Cables follow a travelling bridge in a drag chain. Its lower run needs something to lie on, beside two posts at the machine's left. Datum: the machine's left side (x) and front (y).
- The chain is 52 mm wide and 18 mm high, centred at x −28. Its fixed end takes M4 screws at y 688 and 702.
- The flat run rolls forward to y 240; up to 20 mm may overhang.
- The posts' left faces are at x 10. Their upright slots, for M5 slot nuts, are at y 285, 780 and 820.
- Chain and cables weigh under 2 kg.
- Six cables come in over the tray's rear end to the chain's fixed end. They must be tied down between the two, so that no pull reaches them from the chain.
- The chain rubs along it on every stroke, and it is wiped with solvent.
- 120 a year.

Rubbing and solvent would take paint off, so the tray is bare 304 stainless, laser cut and folded into a channel.

It is 600 mm long, from y 250 to 850, which leaves 10 mm of the run overhanging. Outside it is 72 mm wide, from x −62 to the posts at x 10. Inside are 66 mm, so the 52 mm chain runs free at both sides.

The walls are 26 mm high and stand 5 mm above the chain, which keeps the run from wandering out. The right wall is also the mounting flange. Three 6.6 mm holes take M5 screws into the posts' slots, so height is set by sliding the nuts.

The sheet is 3.04 mm thick. Two 4.5 mm holes hold the chain's end, and there are two more of 5.5 mm near the rear, at y 824, for a cable tie. It ties the cables down 122 mm behind the nearer of the chain's screws, so a pull from the chain stops there. Near the front, the chain would roll over the tie, and the cables, which come in at the rear, would be left untied.

The model, in build123d:

```python
"""Chain tray."""

import math
from collections import namedtuple
from build123d import *

THICK = 3.04
POST_SLOTS = 40
POST_Y = (265, 800)
CHAIN_BOLTS = (8, 22)
Y_CHAIN_X = -28
Y_CHAIN_FIXED = 680
TRAY_X = (-62, 10)
TRAY_Y = (250, 850)
TRAY_H = 26
TRAY_TIES = [(-46, 824), (-22, 824)]  # behind the chain's fixed end, where the cables come in
TRAY_BOLT_Y, TRAY_BOLT_H = (POST_Y[0] + POST_SLOTS / 2, POST_Y[1] - POST_SLOTS / 2, POST_Y[1] + POST_SLOTS / 2), 16
UP = (0, 0, 1)
LEFT = (-1, 0, 0)
CUT = Mode.SUBTRACT
CLEARANCE = {3: 3.4, 4: 4.5, 5: 5.5, 6: 6.6, 8: 9}  # ISO 273, medium
COUNTERBORE = {3: 6.5, 4: 8, 5: 9.5, 6: 11}
Holes = namedtuple("Holes", "spots way d depth end thread threaded sink bore bored fit", defaults=("through", 0, 0, 0, 0, 0, False))


def clear(m, spots, way, depth, bored=0, sunk=False):
    """Clearance holes, plain, counterbored so deep, or countersunk for ISO 10642."""
    return Holes(spots, way, CLEARANCE[m], depth, sink=2.24 * m * sunk, bore=COUNTERBORE[m] if bored else 0, bored=bored)


def level(points, z, about=(0, 0)):
    return [(about[0] + x, about[1] + y, z) for x, y in points]


LEAD_IN = 0.5


def profile(corners, mode=Mode.ADD):
    """Adds to the open sketch a polygon whose corners are (x, y) or (x, y, radius)."""
    face = Face(Wire.make_polygon([c[:2] for c in corners]))
    for radius in sorted({c[2] for c in corners if len(c) > 2}):
        face = face.fillet_2d(radius, [v for v in face.vertices() if any(c[2:] == (radius,) and math.dist(c[:2], (v.X, v.Y)) < 1e-6 for c in corners)])
    add(face, mode=mode)


def beside(points, by):
    """The polyline that runs so far to the left of the given one."""
    ways = [(Vector(b) - Vector(a)).normalized() for a, b in zip(points, points[1:])]
    shifts = [Vector(0, 0, 1).cross(a + b) * (by / (1 + a.dot(b))) for a, b in zip([ways[0], *ways], [*ways, ways[-1]])]
    return [(p[0] + s.X, p[1] + s.Y) for p, s in zip(points, shifts)]


def folded(points, t, radius=None):
    """The section of a sheet that lies to the left of the points, bent with an inside radius of one thickness unless another is given."""
    radius, other = radius or t, beside(points, t)
    left = [(Vector(b) - Vector(a)).cross(Vector(c) - Vector(b)).Z > 0 for a, b, c in zip(points, points[1:], points[2:])]
    near = [(*p, radius + t * turn) for p, turn in zip(points[1:], left)]
    far = [(*p, radius + t * (not turn)) for p, turn in zip(other[1:], left)]
    return [points[0], *near, points[-1], other[-1], *reversed(far), other[0]]


def turned(corners, mode=Mode.ADD):
    """Revolves (radius, z) about the z axis."""
    with BuildSketch(Plane.XZ) as section:
        profile(corners)
    revolve(section.sketch, Axis.Z, mode=mode)


def drill(*patterns):
    """Cuts hole patterns into the open part; threads stand at their major diameter."""
    for h in patterns:
        r = h.d / 2
        if h.thread:
            wall = [(h.thread / 2, 0), (h.thread / 2, h.threaded)] + ([(r, h.threaded), (r, h.depth)] if h.depth > h.threaded else [])
        elif h.bore:
            wall = [(h.bore / 2, 0), (h.bore / 2, h.bored), (r, h.bored), (r, h.depth)]
        elif h.sink or h.fit:
            mouth = h.sink / 2 or r + LEAD_IN
            wall = [(mouth, 0), (r, mouth - r), (r, h.depth)]
        else:
            wall = [(r, 0), (r, h.depth)]
        with BuildPart(mode=Mode.PRIVATE) as tool:
            turned([(0, 0), *wall, (0, h.depth + (h.end == "point") * r / math.tan(math.radians(59)))])
        with Locations(*[Plane(spot, z_dir=h.way) for spot in h.spots]):
            add(tool.part, mode=CUT)


TRAY_HOLES = [clear(4, [(Y_CHAIN_X, Y_CHAIN_FIXED + y, 0) for y in CHAIN_BOLTS], UP, THICK)]

with BuildPart() as tray:
    with BuildSketch(Plane.XZ.offset(-TRAY_Y[1])):
        profile(folded([(TRAY_X[0], TRAY_H), (TRAY_X[0], 0), (TRAY_X[1], 0), (TRAY_X[1], TRAY_H)], THICK))
    extrude(amount=TRAY_Y[1] - TRAY_Y[0])
    drill(clear(6, [(TRAY_X[1], y, TRAY_BOLT_H) for y in TRAY_BOLT_Y], LEFT, THICK), clear(5, level(TRAY_TIES, 0), UP, THICK), *TRAY_HOLES)

result = tray.part
```
